This part joins a servo-driven 6 mm shaft to the two flat plates of a drone's camera fork. Measured aft from the camera's tilt axis, the shaft comes forward out of its front bearing at y 76 and ends at y 67.6, with a flat 2.5 mm from its axis facing +x from y 75 on and an M3 thread in its end; a 1 mm ring, 8 mm across, covers y 75 to 76. The bearing sits in a fixed boss 20 mm across, with a 1.5 mm chamfer at its end, round which the part turns ±30°. From y 90.5 the boss flares to 23.6 mm across at y 95.5, where a wall closes the space. The plates lie 5 mm above and below the shaft's axis. Worst loads are 0.6 N m about the shaft and 31 N down at y 0; 250 a year, outdoors.

A short, stiff grip on the shaft and a broad one on the plates are both needed, with little length to spare. The hub therefore has two wings that reach back beside the fixed boss, which puts the plates' bolts over the bearing instead of ahead of it.

It is milled from aluminium 6061-T6, 36 × 23.5 × 10 mm. The slot between the wings is 22 mm wide, 1 mm clear of the boss on each side, and its 3.5 mm inside corners suit the cutter and pass the boss's chamfer.

Two bolts in each wing, 11 mm apart, hold both plates. The landing moment about their middle, 31 × 81.5 = 2.5 N m, becomes 220 N in each 1.5 mm plate, or 55 N a bolt.

The shaft's seat is 8 mm long and reamed to 6 mm. An M3 set screw enters from the side onto the flat. Only the inner 5 mm of its hole is threaded, and the rest is 3.4 mm clearance. The front face, 0.6 mm beyond the shaft, takes a washer.

The part in CadQuery (millimetres):

```python
"""Yoke hub. Milled, and reamed for the roll shaft. Its wings reach back beside the front bearing"""

import cadquery as cq

PIVOT_BEARING = (6, 13, 5, 8.2)
TILT_Y = -134
HUB_SPACER = 1
SET_THREAD = 8
ROLL_Y, ROLL_SPAN, HUB_LENGTH, HUB_HALF, HUB_BACK, MILL_CORNER = -38, 20, 9, 18, 90.5, 3.5
YOKE_GAP = 10
YOKE_NOTCH = 11
HUB_BOLTS = [(x, y) for x in (-14.5, 14.5) for y in (76, 87)]
M2_CLEAR = 2.2
LEAD_IN = 0.4
M3_LOOSE = 3.4

HUB_Y = ROLL_Y - ROLL_SPAN - TILT_Y
HUB_FRONT, HUB_FACE = HUB_Y - HUB_LENGTH, HUB_Y - HUB_SPACER
HUB_SCREW_Y = (HUB_FRONT + HUB_FACE) / 2

hub = (
    cq.Workplane("XY")
    .moveTo(0, HUB_FRONT)
    .lineTo(HUB_HALF - 1.5, HUB_FRONT)
    .tangentArcPoint((HUB_HALF, HUB_FRONT + 1.5), relative=False)
    .lineTo(HUB_HALF, HUB_BACK - 3)
    .tangentArcPoint((HUB_HALF - 3, HUB_BACK), relative=False)
    .lineTo(YOKE_NOTCH + 3, HUB_BACK)
    .tangentArcPoint((YOKE_NOTCH, HUB_BACK - 3), relative=False)
    .lineTo(YOKE_NOTCH, HUB_FACE + MILL_CORNER)
    .tangentArcPoint((YOKE_NOTCH - MILL_CORNER, HUB_FACE), relative=False)
    .lineTo(0, HUB_FACE)
    .mirrorY()
    .extrude(YOKE_GAP / 2, both=True)
)

hub = (
    hub.copyWorkplane(cq.Workplane("XY", origin=(0, 0, YOKE_GAP / 2)))
    .pushPoints(HUB_BOLTS)
    .hole(M2_CLEAR)
    .copyWorkplane(cq.Workplane("ZX", origin=(0, HUB_FACE, 0)))
    .cskHole(PIVOT_BEARING[0], PIVOT_BEARING[0] + 2 * LEAD_IN, 90, HUB_LENGTH)
    .copyWorkplane(cq.Workplane("YZ", origin=(HUB_HALF, HUB_SCREW_Y, 0)))
    .cboreHole(3, M3_LOOSE, HUB_HALF - SET_THREAD, HUB_HALF)
)

result = hub
```
